Inside the camera's tube, a small gearmotor turns the camera head through a pinion. It needs a mount, 120 a year. Use the camera's axis as datum.

- Tube bore: 69.85 mm; the tube is pushed over this part last.
- Motor: 16 mm across, its axis 25.6 mm above the datum. It has a 6 mm pilot 1 mm high, and two M2 holes 6 mm to either side of its axis.
- Supports: four spacers of 6 mm, clamped by M3 screws that pass through, 22 mm to the sides and 9 mm above and below.
- In the middle turns a nut, 24 mm across flats, which reaches through the plane of this part.
- In front turns a gear of 38.4 mm, its rear face 4.3 mm away. Screw heads must not touch it.
- On the motor's shaft sits the pinion, 14.4 mm across its pitch circle. Its hub, 8 mm across, turns 0.5 mm in front of this part. Screw heads must not touch that either.

The drive's clutch slips at 0.47 N m, measured at the pinion. The tube is dry inside.

This is a flat job: hold one motor at the right distance and let a nut turn through the middle. Tooth load is 0.47 N m / 7.2 mm = 65 N, which 3 mm of aluminium on four posts carries easily. So I cut it by laser from 5052-H32 sheet.

The disc is 68 mm across. That leaves 0.9 mm all round when the tube slides over, and still covers the motor's full face.

The middle hole is 29 mm. The nut measures 27.7 mm over its corners and so turns with about 0.6 mm to spare.

Only the gear distance needs accuracy, so the motor's 6 mm pilot hole is reamed after cutting. The two M2 screws are countersunk, which keeps their heads below the surface, clear of the pinion's hub. Four 3.4 mm holes take the M3 screws. They let the plate shift by 0.2 mm, so the reamed hole alone doesn't fix the gear distance: 0.2 mm too close takes 2 x 0.2 mm x tan 20° = 0.15 mm of play from the teeth, which have only 0.13 mm, and the gears bind. So set the mesh at assembly: slide the plate until the gears keep a little play through a whole turn, then tighten the M3 screws.

CAD program (FreeCAD, mm):

```python
"""Motor plate. The origin is on the camera's axis, in the face that the motor sits against; -x is up, and z points forward to the gear."""

import FreeCAD as App
import Part
from FreeCAD import Vector

RIGHT, LEFT = -1, 1
SIDES = (RIGHT, LEFT)
DOWN = Vector(0, 0, -1)
FINE_MODULE = 0.8
PINION_TEETH = 18
ROLL_TEETH = 46
ROLL_MOTOR_Z = FINE_MODULE * (PINION_TEETH + ROLL_TEETH) / 2
GEARMOTOR_SCREW = 6
GEARMOTOR_WALL = 3
POSTS = [(y, z) for y in (-22, 22) for z in (-9, 9)]


def drill(d, x, y, sink=0):
    """A through hole's cutter, with the countersink's diameter if there is one."""
    mouth = Vector(x, y, GEARMOTOR_WALL)
    hole = Part.makeCylinder(d / 2, GEARMOTOR_WALL, mouth, DOWN)
    if sink:
        hole = hole.fuse(Part.makeCone(sink / 2, d / 2, (sink - d) / 2, mouth, DOWN))
    return hole


def sunk_d(d):
    return round(2.24 * d, 2)


GEARMOTOR_PILOT = 6

holes = [drill(2 * 14.5, 0, 0)]
holes += [drill(2 * 1.7, z, y) for y, z in POSTS]
# motor pilot
holes.append(drill(GEARMOTOR_PILOT, -ROLL_MOTOR_Z, 0))
# motor screws
holes += [drill(2.2, -ROLL_MOTOR_Z, side * GEARMOTOR_SCREW, sink=sunk_d(2)) for side in SIDES]

plate = Part.makeCylinder(68 / 2, GEARMOTOR_WALL)
for hole in holes:
    plate = plate.cut(hole)

result = plate.removeSplitter()
Part.show(result)
```
